If a robot's base axis runs away, this block on the fixed column must stop the dog on the turning part. It may be spoilt in doing so.

Datum: middle of the column's flat seat, at its lower ledge; x across, y outward, z up.

- Seat: M6 threads at x ±12.5, z 33 and x ±16, z 7. Two 8 mm dowels at x 0, z 7 and 33 stand 4.5 mm out.
- Above z 44 a fixed rim juts out to y 8.
- The dog travels across at y 10.5 to 22.5. Its lower end is at z 45.
- A bracket on the turning part also sweeps over the block, from y 9 outward. Its underside is at z 60.
- Runaway energy 147 J. Stop within 15 mm, with at most 15 kN on the neighbours.
- For light knocks, a bonded pad, 12 x 12 x 3 mm, meets the dog on each side. The pads' outer faces lie at x ±8.
- Oily shop air. 300 a year.

Stopping 147 J in 13 mm takes 147 / 0.013 = 11 kN on average, which is inside the limit if the steel yields steadily. S355 is ductile enough to do that, and the block is milled from bar.

The working part is an upright tongue, 12 mm thick. It tapers from 17 mm wide at its root to 10 at z 40, and goes on to z 57. With the force near z 50, the root yields at 345 x (12 x 17² / 4) / 36 = 8.3 kN. Half way up the taper the figure is 8.2 kN, so the bend spreads along the tongue instead of staying at the root. The steel hardens as it bends, which must bring the force up to the 11 kN; that is to be tested.

A 6 mm slit separates the tongue from a 5 mm back plate, so it is free to bend. The tongue clears the rim by 3 mm, and the plate stops at z 42, below it. Four screws clamp the block, and the dowels take the side force. The tip's 10 mm width plus two pads gives the ±8.

The part in CadQuery (millimetres):

```python
"""Stop block. The origin is the brief's datum, but y points into the column, so outward is -y."""

import cadquery as cq

SLIP = 0.03
CLEAR = {2.5: 2.9, 3: 3.4, 4: 4.5, 5: 5.5, 6: 6.6, 8: 9, 12: 13.5}

STOP_SCREWS = [(-12.5, 33), (12.5, 33)]
STOP_FOOT_SCREWS = [(-16, 7), (16, 7)]
STOP_DOWELS = [(0, 7), (0, 33)]
DOWEL_D, DOWEL_PROUD = 8, 4.5
STOP_HALF, STOP_THICK, STOP_HIGH, STOP_BACK, STOP_SLIT, STOP_FOOT = 24, 23, 42, 5, 6, 14
TONGUE_HALF, TONGUE_TIP, TONGUE_NECK, TONGUE_TOP = 8.5, 5, 40, 57  # half widths at the root and the tip; heights
STOP_SIDE = [
    (STOP_HALF, 0),
    (STOP_HALF, STOP_FOOT),
    (TONGUE_HALF, STOP_FOOT),
    (TONGUE_TIP, TONGUE_NECK),
    (TONGUE_TIP, TONGUE_TOP),
]
STOP_TONGUE = STOP_SIDE + [(-x, z) for x, z in STOP_SIDE[::-1]]
STOP_CORNERS = [(STOP_HALF, STOP_FOOT, 2), (TONGUE_HALF, STOP_FOOT, 5.5), (TONGUE_TIP, TONGUE_NECK, 20)]  # x, z, radius

# Foot and tongue
stop = cq.Workplane("XZ").polyline(STOP_TONGUE).close().extrude(STOP_THICK)
for x, z, r in STOP_CORNERS:
    stop = (
        stop.edges("|Y")
        .filter(lambda e: abs(abs(e.Center().x) - x) < 0.01 and abs(e.Center().z - z) < 0.01)
        .fillet(r)
    )

# Slit behind the tongue
slit = (
    cq.Workplane("YZ", origin=(0, -STOP_BACK - STOP_SLIT / 2, STOP_FOOT + TONGUE_TOP / 2))
    .slot2D(TONGUE_TOP, STOP_SLIT, 90)
    .extrude(STOP_HALF, both=True)
)
above_back = cq.Workplane("XZ", origin=(0, 0, STOP_HIGH)).box(
    2 * STOP_HALF, TONGUE_TOP - STOP_HIGH, STOP_BACK + 1, centered=(True, False, False)
)
back = cq.Workplane("XZ").box(2 * STOP_HALF, STOP_HIGH, STOP_BACK, centered=(True, False, False))
stop = stop.cut(slit).cut(above_back).union(back)

# Holes, all from the back face
upper_screws = cq.Workplane("XZ").pushPoints(STOP_SCREWS).circle(CLEAR[6] / 2).extrude(STOP_BACK)
lower_screws = cq.Workplane("XZ").pushPoints(STOP_FOOT_SCREWS).circle(CLEAR[6] / 2).extrude(STOP_THICK)
dowels = cq.Workplane("XZ").pushPoints(STOP_DOWELS).circle((DOWEL_D + SLIP) / 2).extrude(DOWEL_PROUD + 0.5)
stop = stop.cut(upper_screws).cut(lower_screws).cut(dowels)

result = stop
```
